- Seals a plastic cover under a battery's base, behind which lies a live copper link. Splashes come up from the floor; the product is IP55, -10 to +50 °C.
- Datum: the cover's centre, mm.
- Upper face: the flat underside of the steel base.
- Lower face: the cover's rim, 102 x 158 outside with corners R8, and only 2.5 wide.
- Two spacers, 10 across, at (0, ±88) hold the faces 2 apart. The cover is fastened only there, so it must not be pushed hard.
- Inside the ring, a connector flange of 52 x 146 lies against the base, centred at (-16, 0). An earth strap reaches to x = 41.
- The cover may be taken off for service.
- One per product, 20,000 a year.

The rim is a narrow edge of 2.5 mm, held at two points 176 mm apart. A stiff rubber would bow the cover between them, so I use a soft closed-cell EPDM sponge, self-adhesive, so that it stays on the base when the cover comes off. At a quarter's squeeze it presses with 25 kPa: on 1,250 mm² of rim that is only 31 N, and some 40 N at the third used here.

The foam is 3 mm thick. In the 2 mm gap it is squeezed by a third, and the spacers prevent more.

The ring is 8 mm wide and centred on the rim, so 2.75 mm stand over on each side and the cover may sit a little off. More width would not fit at the ends. There the inside, 147.5 mm long, clears the connector flange by 0.75 mm, and the outside, 163.5 mm long, clears the spacers by 1.25 mm. It is a flat ring cut on a steel-rule die, a cheap tool for a shape without detail.

The part in OpenSCAD (millimetres):

```openscad
// Bridge gasket.

$fn = 96;

THIN_SEAL_T = 3;
BODY_WALL = 2.5;
CUP_W = 102;
CUP_L = 158;
CUP_R = 8;
CUP_GASKET_W = 8;

grown = CUP_GASKET_W - BODY_WALL;

module rounded_rectangle(length, width, r) {
    offset(r = r)
        square([length - 2 * r, width - 2 * r], center = true);
}

// A die-cut gasket by its outer sizes.
module flat_ring(length, width, band, r, t) {
    linear_extrude(height = t)
        difference() {
            rounded_rectangle(length, width, r);
            rounded_rectangle(length - 2 * band, width - 2 * band, max(r - band, 2));
        }
}

flat_ring(CUP_W + grown, CUP_L + grown, CUP_GASKET_W, CUP_R + grown / 2, THIN_SEAL_T);
```
